Each of the two headlamps in the aircraft's nose needs a piece that gathers the light of one white LED and sends it forward. Left and right lamps are mirror images.

Datum: the face of the LED's board, square to the flight direction, with the LED on the lamp's axis. The lamp is lowered past the board at assembly, so keep 1 mm clear of its face. The front sits in a 1.5 mm thick nose band that slants back 24.7° toward the side and is dished 0.4 mm deep round the lamp. In the plane of the band's outer face its oval seat is 13.3 × 5.7 mm, measured along the slant, with its centre 7.5 mm ahead of the board; it tapers to about 11.7 × 5.5 mm at the band's back. Behind the band the shell leaves an opening 11.4 × 5.8 mm, seen from straight ahead. A clear lens is bonded inside the front. There is no load beyond handling. 120,000 a year.

A mirror surface is wanted on a cheap small moulding, so it is ABS, which takes plating well, injection moulded and chromed.

The outside tapers from a 13.2 × 5.6 mm oval at the slanted face to 6.8 × 4.8 mm at the throat. That lets it enter the band from the front, leaves about 0.05 mm for adhesive and draws from the mould without slides. The throat ends 1.2 mm ahead of the board, which clears it during assembly.

Inside, an oval bowl narrows to about 4.4 × 2.7 mm in front of the LED, leaving walls of about 1 mm or more. The lens drops into the wide end of the same bowl.

The shape is symmetrical top to bottom. Turned half a turn about the lamp's axis, it fits the other side, so one mould serves both lamps.

CAD program (FreeCAD, mm):

```python
"""Reflector, drawn for the left headlamp. The origin is the middle of the throat, 1.2 mm ahead of the LED board's face;
-Y points forward, +X outboard and +Z up."""

import math
import FreeCAD as App
import Part
from FreeCAD import Vector

SHELL_DRAFT = 2  # degrees by which the nose leans back as it rises
PLAN_Z = 45  # height in the aircraft at which NOSE_Y holds
NOSE_Y = -85.4
NOSE_SWEEP = 24.7
LAMP_AT, LAMP_W, LAMP_H, LAMP_BACK = (21.2, 42.8), 13.2, 5.6, -69.4
LAMP_THROAT = (6.8, 4.8)


def tan(degrees):
    return math.tan(math.radians(degrees))


def nose_y(x):
    return NOSE_Y + x * tan(NOSE_SWEEP)


def oval(center, x_dir, x_radius, z_radius):
    ellipse = Part.Ellipse(center + x_dir * x_radius, center - Vector(0, 0, z_radius), center)
    return Part.Wire([ellipse.toShape()])


def lamp_ring(inset, depth):
    """An oval of the headlamp on the slanted nose, depth behind the band's face, about the middle of the lamp's throat."""
    slant = math.radians(NOSE_SWEEP)
    y = nose_y(LAMP_AT[0]) - (PLAN_Z - LAMP_AT[1]) * tan(SHELL_DRAFT) + depth / math.cos(slant) - LAMP_BACK
    return oval(Vector(0, y, 0), Vector(math.cos(slant), math.sin(slant), 0), LAMP_W / 2 - 1.3 * inset, LAMP_H / 2 - inset)


def lamp_throat(inset, y):
    return oval(Vector(0, y, 0), Vector(1, 0, 0), LAMP_THROAT[0] / 2 - 1.25 * inset, LAMP_THROAT[1] / 2 - inset)


def lamp_cone(inset=0):
    return Part.makeLoft([lamp_ring(inset, 0), lamp_throat(inset, 0)], True)


def lamp_bowl(inset=0):
    return Part.makeLoft([lamp_ring(1 + inset, -0.2), lamp_throat(1.05 + inset, 0.2)], True)


reflector = lamp_cone().cut(lamp_bowl())

result = reflector
Part.show(result)
```
